Two backup cells keep a robot's position encoders alive. They lie side by side on the inside of a flat steel connector panel, and this part holds them there.

- Cells: cylinders 14.5 mm in diameter and 50 mm long, with a lead at one end.
- A 3 mm foam pad lies under the cells and another above them. Both should end up squeezed by 30%.
- The panel has two M3 threads, 25 mm to either side of the cells' common centre, across their length.
- A connector body starts 31 mm from that centre on either side. Along the cells, a circuit board starts 29 mm from it.
- The base turns with nothing, but it shakes. The cells must not creep out lengthwise.
- Cells are changed every few years with a hex key.
- 200 a year.

The cells need a strap that presses them down and stops them at both ends. A bent metal strap would lie close to live terminals. I print it in PA12, which insulates and needs no mould at 200 a year.

The section is a hat with 2 mm walls. Its channel is 29.6 mm wide for two cells that measure 29 together. Its inside height is 14.5 + 2 × 0.7 × 3 = 18.7 mm, so screwing the feet down squeezes both pads by just the 30% asked.

The feet reach 30 mm from the middle, short of the connector, and have 3.4 mm holes at 25 mm.

The strap is 30 mm wide. From its roof a 24 mm tongue runs on over both cell ends and turns down 8 mm. These tabs stand 50.6 mm apart, which keeps the 50 mm cells in place and leaves the lower half of each end open for the lead. Inside and outside corners of the bends are rounded.

CAD program (CadQuery, mm):

```python
"""Battery holder."""

import cadquery as cq

CELL_D = 14.5
CELL_L = 50
HOLDER_T, HOLDER_W, HOLDER_HALF, HOLDER_REACH, FOAM_T = 2, 30, 14.8, 30, 3
HOLE_D = 3.4
HOLDER_H = CELL_D + 2 * 0.7 * FOAM_T
HOLDER_TAB, HOLDER_TAB_Y = (24, 8), CELL_L / 2 + 0.3  # wide and deep; the tabs keep the cells lengthwise

t, a, h = HOLDER_T, HOLDER_HALF, HOLDER_H
half = [(HOLDER_REACH, 0), (HOLDER_REACH, t), (a + t, t), (a + t, h + t)]
inner = [(-a, 0), (-a, h), (a, h), (a, 0)]
tab = [(HOLDER_TAB_Y + t, h + t), (HOLDER_TAB_Y + t, h - HOLDER_TAB[1]), (HOLDER_TAB_Y, h - HOLDER_TAB[1]), (HOLDER_TAB_Y, h)]

# bent strip with a foot on each side
holder = (
    cq.Workplane("XZ")
    .polyline([*half, *((-x, z) for x, z in reversed(half)), *inner])
    .close()
    .extrude(HOLDER_W / 2, both=True)
)
# inside of the bends, then outside
holder = (
    holder.edges("|Y")
    .filter(lambda e: abs(e.Center().x) < a + 2 * t and t / 2 < e.Center().z < h + t / 2)
    .fillet(t)
)
holder = (
    holder.edges("|Y")
    .filter(lambda e: abs(e.Center().x) < a + 2 * t and not t / 2 < e.Center().z < h + t / 2)
    .fillet(2 * t)
)

# end tabs, bent down from the top
tabs = (
    cq.Workplane("YZ")
    .polyline([*tab, *((-y, z) for y, z in reversed(tab))])
    .close()
    .extrude(HOLDER_TAB[0] / 2, both=True)
)
tabs = tabs.edges("|X").filter(lambda e: abs(e.Center().z - h) < 0.1).fillet(t)
tabs = tabs.edges("|X and >Z").fillet(2 * t)

# clearance holes for the screws
holes = cq.Workplane("XY").pushPoints([(-25, 0), (25, 0)]).circle(HOLE_D / 2).extrude(t)

result = holder.union(tabs).cut(holes)
```
